We need one long frame member that serves as foot rail, shin, torso upright and shoulder beam of a life-size exhibit robot: 14 per robot, 280 a year. It is 416 mm long and fits a 32 x 32 mm grid. Neighbours bolt to any of its walls with 6-32 screws, on the kit pattern: 8 mm holes every 16 mm along the middle, the first 16 mm from the end, with small screw holes on 16 mm circles round every second one. Nuts must be reachable along its whole length.

Measured from the middle of its length, flanged bushes of 7.94 mm outside diameter sit in line through two opposite walls: at -192, -64 and +192 mm in a foot rail, and at ±176 mm in a shoulder beam. The worst load along it is about 200 N. Indoor use, handled by visitors.

Nuts must be reachable everywhere, so the section is an open channel: a web and two flanges, 32 mm each way. I cut it from 1.9 mm aluminium 5052-H32 by laser and fold it twice, with an inside radius of 1.9 mm. This alloy folds at that radius and suits indoor handling.

Strength does not decide the gauge. Through a full ring of holes about 82 mm² is left, so 200 N gives 2.4 MPa.

All three walls carry the same pattern, with rings of eight and of four small holes in turn, so a neighbour can bolt on from any side. The 8 mm holes in the two flanges line up, and those for bushes are reamed together after folding, because the folds would shift holes finished in the flat. I ream at ±64, ±176 and ±192 mm, on both sides of the middle. One piece then serves all fourteen places, whichever end goes first.

CAD program (build123d, mm):

```python
"""Channel 416."""

import math
from build123d import *

CHANNEL = 32
HALF = CHANNEL / 2
SHEET = 1.9  # 2 mm sheet in the nearest stock gauge
BEND_R = 1.9
PITCH = 16
STATION = 2 * PITCH
BIG_HOLE = 8
SMALL_HOLE = 3.8
RING_R = 8


def polar(radius, angle, centre=(0, 0)):
    return centre[0] + radius * math.cos(math.radians(angle)), centre[1] + radius * math.sin(math.radians(angle))


def row(length, step=STATION):
    """Places at even steps along a piece that is centred on 0, the first one a pitch from its end."""
    return [s - length / 2 for s in range(PITCH, round(length), step)]


def ring(x=0, y=0, count=8):
    """One large hole with its small ones, each as (x, y, diameter)."""
    return [(x, y, BIG_HOLE)] + [(*polar(RING_R, 360 * k / count, (x, y)), SMALL_HOLE) for k in range(count)]


def channel_holes(length):
    """Rings of eight and of four in turn, with a plain large hole between them."""
    stations = row(length)
    return [h for k, x in enumerate(stations) for h in ring(x, 0, 4 if k % 2 else 8)] + [(x + PITCH, 0, BIG_HOLE) for x in stations[:-1]]


def discs(holes, plane=Plane.XY):
    return Sketch([Face(Wire.make_circle(d / 2, Plane(plane.from_local_coords((x, y)), plane.x_dir, plane.z_dir))) for x, y, d in holes])


def bent_section(corners, thickness=SHEET, radius=BEND_R):
    """The section of sheet whose middle runs through these corners."""
    with BuildSketch() as section:
        with BuildLine():
            FilletPolyline(*corners, radius=radius + thickness / 2)
        trace(line_width=thickness)
    return section.sketch


length = 416

mid = HALF - SHEET / 2
with BuildPart() as channel:
    extrude(Plane.YZ * bent_section([(-mid, HALF), (-mid, -mid), (mid, -mid), (mid, HALF)]), amount=length / 2, both=True)
    for plane in (Plane.XY.offset(-HALF), Plane.XZ.offset(-HALF)):
        extrude(discs(channel_holes(length), plane), amount=CHANNEL, mode=Mode.SUBTRACT, clean=False)

result = channel.part
```
